Inside the robot's base, two 17 mm cable bundles roll to and fro as the arm turns, lying at 123 mm from its axis. They need a smooth floor over the rough iron.

Angles are from the cable neck. The casting's floor is flat between diameters of about 182 and 283 mm. Five steel sleeves stand on it, each 10 mm across and 2.5 high: at radii 105 and 135 mm at both +22° and -22°, and one at 103 mm at 180°. Cable clamps and a washer are screwed down on top of them. A 60 mm round boss hangs above the floor at 0°, 156 mm out, and the part has to be lowered past it. A thin plastic wall, 280 mm outside, will be welded on top, open for 30° either side of the neck. 300 a year.

Jacketed cable slides easily on polypropylene, and PP welds to the wall. A flat ring 2 mm thick is simply cut by laser. Its diameters, 280 and 186 mm, keep it on the flat part of the casting, clear of the corner radii.

PP creeps under a tight screw, so no screw may clamp it. The 2.5 mm sleeves stand half a millimetre above the sheet and take the clamping. The ring floats round them in 11 mm holes, while clamps and washer keep it from lifting.

At the two sleeves 135 mm out, such a hole would end at 140.5 mm and just break the rim. I open those two into slots instead of leaving a ragged edge. They fall inside the wall's opening, so the weld is not cut.

A notch 68 mm wide and 17 deep at the neck passes the boss with 3 mm to spare.

CAD program (CadQuery, mm):

```python
"""Liner floor. The loops glide on it. It floats on steel sleeves, so no screw presses on it. Its notch passes the stop pin's boss."""

from math import cos, radians, sin
import cadquery as cq


def polar(r, angle, about=(0, 0)):
    return about[0] + r * cos(radians(angle)), about[1] + r * sin(radians(angle))


BASE_CLIP_ANGLE = 22
LINER = 2
LINER_D = 280
LINER_BORE = 186
LINER_NOTCH = (34, 68)
SADDLE_R = 120
SADDLE_PITCH = 30
LINER_SLEEVE = (10, 2.5)
SADDLE_SCREWS = [[polar(SADDLE_R + out * SADDLE_PITCH / 2, s * BASE_CLIP_ANGLE) for out in (-1, 1)] for s in (1, -1)]
LINER_SCREWS = [(-LINER_BORE / 2 - LINER_SLEEVE[0], 0), *SADDLE_SCREWS[0], *SADDLE_SCREWS[1]]


notch = (
    cq.Workplane("XY", origin=(LINER_D / 2, 0, 0))
    .rect(*LINER_NOTCH)
    .extrude(LINER)
    .edges("|Z")
    .fillet(6)
)

floor = (
    cq.Workplane("XY")
    .circle(LINER_D / 2)
    .circle(LINER_BORE / 2)
    .extrude(LINER)
    .pushPoints(LINER_SCREWS)
    .circle((LINER_SLEEVE[0] + 1) / 2)
    .cutBlind(LINER)
    .polarArray(SADDLE_R + SADDLE_PITCH, -BASE_CLIP_ANGLE, 2 * BASE_CLIP_ANGLE, 2)
    .rect(SADDLE_PITCH, LINER_SLEEVE[0] + 1)
    .cutBlind(LINER)
    .cut(notch)
)

result = floor
```
